Please design the left half of a toy's gearbox case, 200,000 a year. Datum: x = 0 is the joint with the right half, y runs rearward, z up from the floor; pairs are (y, z).

Inside, greased:
- 130-size motor along y, axis z 33.5, can y 3 to 28
- 2 mm cross shafts at (37, 43.6) and (47.6, 36.7)
- crank journal 7.6 mm at (60.5, 43.5), its other bearing at x −11
- clutch shaft 4 mm at (77.5, 37.3)
- upright 2 mm shafts at x 0, y −22 and −11.35; round the first, a 5 mm turning neck passes the floor at z 18.6

Outside:
- 2.5 mm hinge pins at (11, 58) for the torso, from x 12.3, and at (42, 77) for the cabin, whose fork leaves x 9.2 to 12.3
- fixed 2.5 mm pin at (32.9, 64.5)
- mounting posts at x 18.5, y −8, z 18.9 and x 19.5, y 78, z 25.5
- battery bay under the case, its flat top at z 24.2 from y 12 to 60

A rod loads the crank at x 17 with up to 340 N.

The motor, the gear shafts and two hinges of the body meet in this piece, so one moulding should hold their centres. PA6 suits it: it is tough, and steel and acetal run in it with grease.

The half is a 12 mm deep tray with 1.3 mm walls. Cross shafts get bosses with closed bores. The motor and the upright shafts lie in the joint plane, so ribs carry half bearings for them and everything drops in sideways.

The crank is the hard case. The rod pulls outside the case, so 340 N becomes 340 x 28 / 20.5 = 465 N here. The boss makes the bore 5 mm long, of which the lead-in takes 0.3 mm: 465 / (7.6 x 4.7) = 13 MPa.

A cheek 2.5 mm thick rises to the cabin's pivot with 0.3 mm of room on each side in the fork, and its top is bevelled to lead the fork on. With 340 N in the rod, its pin hole carries 340 x 27.85 / 21.5 = 440 N on 2.5 x 2.2 mm, or 80 MPa. That may crush PA6 and has to be tested. At the waist a boss lengthens the pin's hole to 5.5 mm. Three screw bosses reach 1 mm past the joint, enter the right half and align the two.

The part in CadQuery (millimetres):

```python
"""Left gearbox half."""

import cadquery as cq
from math import acos, atan2, cos, degrees, dist, radians, sin, tan

DRAFT = 1
TAPER = 0.6  # the draft of ribs, bores and tall walls
PLAY = 0.3  # between pieces that pass each other
PIN = 2.5
PIN_HOLE = 2.7
LEAD_IN = 0.3
SHAFT_HOLE = 2.1
PILOT = 1.8
BOSS = 4.4
WAIST = (11, 58)  # torso on the gearbox
BACK = (42, 77)  # cabin on the gearbox
TURRET_Y = -22
LIFT = 108  # the cabin's swing from robot to car
YOKE = 15.5  # from the cabin's pivot to the fixed pin that draws the runner
DECK = 24.2  # top of the bay, on which the gearbox sits
GEARBOX_SCREWS = [(18.5, -8, 18.9), (19.5, 78, 25.5)]
FORK_X = 5
MOTOR_AT = (3, 33.5)  # front of the can
MOTOR_D = 20.1
MOTOR_FLATS = 15.1
MOTOR_L = 25
MOTOR_BOSS = 6.1
MOTOR_TAG = (3.5, 23)
MODULE = 0.5
MESH_PLAY, WORM_PLAY = 0.05, 0.1  # on the centres of crown and timing gears, and of the worm; the pinions' spur gears have none
CRANK_MODULE = 0.6
TIMING_MODULE = 0.8
PINION = 10
PINION_SHIFT = 0.3
TURRET_GEAR = 32
WORM_WHEEL, IDLER, CRANK_GEAR = 30, 40, 38
TIMING_PINION, TIMING_GEAR, TIMING_SLOPE = 20, 25, -20  # the clutch's shaft lies behind the crank, so many degrees lower
WORM_D = 5
WORM_Y = 37
SHAFT_L = 16
IDLER_X = (3.5, 6.5)
CRANK = (60.5, 43.5)
CRANK_HUB = 7.6
CRANK_FIT = 0.12
CLUTCH_SHAFT = 4
CLUTCH_HOLE = 4.1
SPRING_X = (-3.1, 6.7)
WASHER_T = 0.8
CLIP_T = 0.6
CASE_X, CASE_WALL, CASE_FLOOR = 12, 1.3, 18.6
CASE = [(-32.4, CASE_FLOOR), (3.5, CASE_FLOOR), (7, DECK), (90.6, DECK, 12.5), (90.6, 45, 12), (74, 57.4, 12), (44, 57.4), (38, 53.6), (27, 53.6, 9), (27, 42.7),
        (-1, 42.7), (-14, 36.3), (-24, 30.4), (-27, 27.2), (-32.4, 24.2)]
CASE_SCREWS = [(-1.6, 23.4), (65, 28.2), (47.8, 53.4)]
CHEEK_X, CHEEK_BOSS_X, CHEEK_LEAD = 9.5, 6.5, 0.6
CASE_LUG_H = 5.6
SHELF_Z = 25.6
BULKHEAD, BULKHEAD_X = (8.4, 10, 41.6, 50.8), 16.4  # closes the gap under the waist
TURRET_NECK = 5
NECK_FIT = 0.12


def spot(axis, a, b, level):
    return cq.Vector(*{"x": (level, a, b), "y": (a, level, b), "z": (a, b, level)}[axis])


def rect(a0, a1, b0, b1):
    return [(a0, b0), (a1, b0), (a1, b1), (a0, b1)]


def polar(about, radius, angle):
    return about[0] + radius * cos(radians(angle)), about[1] + radius * sin(radians(angle))


def bearing(a, b):
    return degrees(atan2(b[1] - a[1], b[0] - a[0]))


def wrap(*circles):
    """The outline that runs anticlockwise round circles (a, b, radius)."""
    normals = [bearing(c, d) - degrees(acos((c[2] - d[2]) / dist(c[:2], d[:2]))) for c, d in zip(circles, circles[1:] + circles[:1])]
    corners = []
    for c, start, end in zip(circles, normals[-1:] + normals, normals):
        sweep = (end - start) % 360
        steps = 2 if c[2] and sweep > 120 else 1
        corners += [(*polar(c, c[2] / cos(radians(sweep / steps / 2)), start + sweep * (k + 0.5) / steps), c[2]) for k in range(steps)]
    return corners


def shrunk(outline, inset):
    """The outline moved inward, its radii following."""
    pts = [cq.Vector(p[0], p[1]) for p in outline]
    hand = 1 if sum(a.cross(b).z for a, b in zip(pts, pts[1:] + pts[:1])) > 0 else -1
    corners = []
    for before, p, after, given in zip(pts[-1:] + pts, pts, pts[1:] + pts[:1], outline):
        u, v = (p - before).normalized(), (after - p).normalized()
        q = p + cq.Vector(-u.y - v.y, u.x + v.x) * (hand * inset / (1 + u.dot(v)))
        radius = given[2] if len(given) > 2 else 0
        corners.append((q.x, q.y, radius and radius - inset * (1 if hand * u.cross(v).z > 0 else -1)))
    return corners


def sides_of(axis, outline, level):
    """The lines and arcs of an outline."""
    pts, corners = [cq.Vector(p[0], p[1]) for p in outline], []
    for before, p, after, given in zip(pts[-1:] + pts, pts, pts[1:] + pts[:1], outline):
        u, v = (p - before).normalized(), (after - p).normalized()
        radius, turn = given[2] if len(given) > 2 else 0, u.getAngle(v) / 2
        marks = [p]
        if radius:
            marks = [p - u * (radius * tan(turn)), p + (v - u).normalized() * (radius * (1 / cos(turn) - 1)), p + v * (radius * tan(turn))]
        corners.append([spot(axis, m.x, m.y, level) for m in marks])
    edges = []
    for this, then in zip(corners, corners[1:] + corners[:1]):
        if len(this) == 3:
            edges.append(cq.Edge.makeThreePointArc(*this))
        if (then[0] - this[-1]).Length > 1e-5:
            edges.append(cq.Edge.makeLine(this[-1], then[0]))
    return edges


def round_side(a, b):
    """The cylindrical or conical face between two arcs on one axis."""
    centre = a.arcCenter()
    section = cq.Face.makeFromWires(cq.Wire.makePolygon([a.startPoint(), b.startPoint(), b.arcCenter(), centre], close=True))
    way = a.tangentAt(0).cross(a.tangentAt(0.1)).normalized()
    wedge = cq.Solid.revolve(section, degrees(a.Length() / a.radius()), centre, centre + way)
    return next(f for f in wedge.Faces() if f.geomType() in ("CYLINDER", "CONE"))


def prism(axis, outline, start, end, draft=0, inset=0):
    """The outline drawn from start to end, narrowing by the draft."""
    near = sides_of(axis, shrunk(outline, inset), start)
    far = sides_of(axis, shrunk(outline, inset + abs(end - start) * tan(radians(draft))), end)
    faces = [cq.Face.makeFromWires(cq.Wire.assembleEdges(edges)) for edges in (near, far)]
    for a, b in zip(near, far):
        if a.geomType() == "LINE":
            corners = [a.startPoint(), a.endPoint(), b.endPoint(), b.startPoint()]
            faces.append(cq.Face.makeFromWires(cq.Wire.makePolygon(corners, close=True)))
        else:
            faces.append(round_side(a, b))
    return cq.Workplane(obj=cq.Solid.makeSolid(cq.Shell.makeShell(faces)).fix())


def cone(axis, centre, d, start, end, draft=0):
    a, b = spot(axis, *centre, start), spot(axis, *centre, end)
    length = abs(end - start)
    if draft:
        return cq.Workplane(obj=cq.Solid.makeCone(d / 2, d / 2 - length * tan(radians(draft)), length, a, b - a))
    return cq.Workplane(obj=cq.Solid.makeCylinder(d / 2, length, a, b - a))


def bore(axis, centre, d, start, end, draft=0, lead=0):
    """A hole from its mouth at start, with a lead-in chamfer."""
    hole = cone(axis, centre, d, start, end, draft)
    if lead:
        hole = hole.union(cone(axis, centre, d + 2 * lead, start, start + (1.5 if end > start else -1.5) * lead, 45))
    return hole


def pilot(axis, centre, start, end):
    """The cored hole in which a tapping screw forms its thread."""
    return bore(axis, centre, PILOT, start, end, TAPER, lead=0.3)


YOKE_PIN = polar(BACK, YOKE, 180 + LIFT / 2)


def pitch_radius(teeth, module=MODULE):
    return module * teeth / 2


PINION_REACH, IDLER_REACH = (pitch_radius(PINION, m) + m * PINION_SHIFT for m in (MODULE, CRANK_MODULE))  # from a pinion's axis to its mate's pitch line
CROWN_REACH = PINION_REACH + MESH_PLAY
CROWN_Y = TURRET_Y + pitch_radius(TURRET_GEAR) + PINION_REACH
CROWN_Z = MOTOR_AT[1] - CROWN_REACH
WORM_WHEEL_AT = (WORM_Y, MOTOR_AT[1] + WORM_D / 2 + pitch_radius(WORM_WHEEL) + WORM_PLAY)
SPANS = pitch_radius(IDLER) + PINION_REACH, pitch_radius(CRANK_GEAR, CRANK_MODULE) + IDLER_REACH, dist(WORM_WHEEL_AT, CRANK)
IDLER_AT = polar(WORM_WHEEL_AT, SPANS[0], bearing(WORM_WHEEL_AT, CRANK) - degrees(acos((SPANS[0] ** 2 + SPANS[2] ** 2 - SPANS[1] ** 2) / (2 * SPANS[0] * SPANS[2]))))
CLUTCH_AT = polar(CRANK, pitch_radius(TIMING_PINION + TIMING_GEAR, TIMING_MODULE) + MESH_PLAY, TIMING_SLOPE)
CLIP_X = SPRING_X[1] + WASHER_T


def motor_can(play, start, end):
    """The can's section along y, round with two flats."""
    flats = prism("y", rect(-20, 20, -MOTOR_FLATS / 2 - play, MOTOR_FLATS / 2 + play), start, end)
    return cone("y", (0, 0), MOTOR_D + 2 * play, start, end).intersect(flats)


wall, floor = CASE_X - CASE_WALL, CASE_FLOOR + CASE_WALL
y, z = MOTOR_AT
ends = (IDLER_X[1] + 0.5, IDLER_X[1] + PLAY)


def rib(outline, to=0):
    """A rib from the wall, kept within the case."""
    return prism("x", outline, wall + 0.2, to, TAPER).intersect(prism("x", CASE, 0, CASE_X, TAPER, CASE_WALL / 2))


cheek = wrap((*WAIST, 3.2), (18, 57.2, 0), (24, 42, 0), (28, 42, 0), (46, 50, 0), (*BACK, 4))

half = prism("x", CASE, 0, CASE_X, DRAFT)
half = half.union(prism("x", cheek, CASE_X, CHEEK_X))
half = half.union(prism("x", cheek, CHEEK_X, 0).intersect(prism("x", CASE, CHEEK_X, 0, TAPER, -0.15)))  # under the cheek the wall's draft is reversed
half = half.cut(prism("x", CASE, 0, wall, DRAFT, CASE_WALL))
half = half.union(prism("x", rect(*BULKHEAD), 0, BULKHEAD_X, TAPER))
for face, way in ((CASE_X, 1), (CHEEK_X, -1)):  # the cheek's top leads the cabin's fork on
    top = BACK[1] + 4
    half = half.cut(prism("y", [(face - way * CHEEK_LEAD, top), (face, top - 2 * CHEEK_LEAD), (face, top)], BACK[0] - 8, BACK[0] + 5))
half = half.union(cone("x", WAIST, 5.8, CHEEK_X, CHEEK_BOSS_X, 2))
half = half.cut(bore("x", WAIST, PIN_HOLE, CASE_X, CHEEK_BOSS_X, lead=LEAD_IN))
half = half.cut(bore("x", BACK, PIN_HOLE, CASE_X, CHEEK_X, lead=LEAD_IN))
# The yoke pin comes from the right, and ends in this boss
half = half.union(cone("x", YOKE_PIN, 5.4, CHEEK_X, FORK_X + PLAY, DRAFT))
half = half.cut(bore("x", YOKE_PIN, PIN + 0.1, FORK_X + PLAY, CASE_X, lead=LEAD_IN))

# The motor lies between two walls, on its bosses
for face, way in ((y - 0.1, -1), (y + MOTOR_L + 0.1, 1)):
    half = half.union(rib(rect(face, face + way * 1.4, DECK - 1, z + 5.5 - 4 * min(way, 0))))
    half = half.cut(bore("y", (0, z), MOTOR_BOSS + 0.1, face - way, face + way * 2))
half = half.union(rib(rect(y + 9, y + 10.4, DECK, 43), 3))
half = half.cut(motor_can(0.1, y + 8, y + 11.4).translate((0, 0, z)))
half = half.cut(prism("x", rect(y + MOTOR_TAG[1] - 2.5, y + MOTOR_L + 1, z + 7, z + 13), 0, MOTOR_TAG[0] + 2.5))  # the motor's leads leave here

# Half bearings of the two upright shafts and of the turret's neck
half = half.union(rib(rect(-32, TURRET_Y + 2.4, SHELF_Z, SHELF_Z + 1.6)))
half = half.union(rib(rect(CROWN_Y - 4, CROWN_Y + 2.6, CROWN_Z + 2.1, CROWN_Z + 3.7)))
half = half.cut(bore("z", (0, TURRET_Y), SHAFT_HOLE, SHELF_Z - 1, SHELF_Z + 2))
half = half.cut(bore("z", (0, TURRET_Y), TURRET_NECK + NECK_FIT, CASE_FLOOR - 1, floor + 0.2))
half = half.cut(bore("z", (0, CROWN_Y), SHAFT_HOLE, CASE_FLOOR - 1, CASE_FLOOR + SHAFT_L + 0.4))
for centre, end in zip((WORM_WHEEL_AT, IDLER_AT), ends):
    half = half.union(cone("x", centre, 4.6, wall, end, TAPER))
    half = half.cut(bore("x", centre, SHAFT_HOLE, end, wall, lead=LEAD_IN))

# Bearings of crank and clutch
half = half.union(cone("x", CRANK, CRANK_HUB + 3.2, wall, IDLER_X[1] + 0.5, TAPER))
half = half.cut(bore("x", CRANK, CRANK_HUB + CRANK_FIT, CASE_X, IDLER_X[1] + 0.5, TAPER, lead=LEAD_IN))
half = half.union(cone("x", CLUTCH_AT, CLUTCH_SHAFT + 3, wall, CLIP_X + CLIP_T + PLAY, TAPER))
half = half.cut(bore("x", CLUTCH_AT, CLUTCH_HOLE, CLIP_X + CLIP_T + PLAY, CASE_X, lead=LEAD_IN))

for centre in CASE_SCREWS:  # the left half's bosses enter the right half's and align them
    y, z = centre
    web = 1.6
    half = half.union(rib(rect(y - web, y + web, *sorted((z, z + (6 if z > MOTOR_AT[1] else -6))))))
    half = half.union(cone("x", centre, BOSS + 0.2, wall, -1, TAPER))
    half = half.cut(pilot("x", centre, -1, 8))

for x, y, z in GEARBOX_SCREWS:
    section, root = rect(y - BOSS / 2, y + BOSS / 2, z, z + CASE_LUG_H), wall + 0.5
    half = half.union(prism("x", section, root, x + BOSS / 2, TAPER, (root - x) * tan(radians(TAPER))))
    half = half.cut(prism("x", section, wall, x - BOSS / 2, TAPER, CASE_WALL))
    half = half.cut(bore("z", (x, y), PILOT, z - 0.1, z + CASE_LUG_H + 0.1))

result = half
```
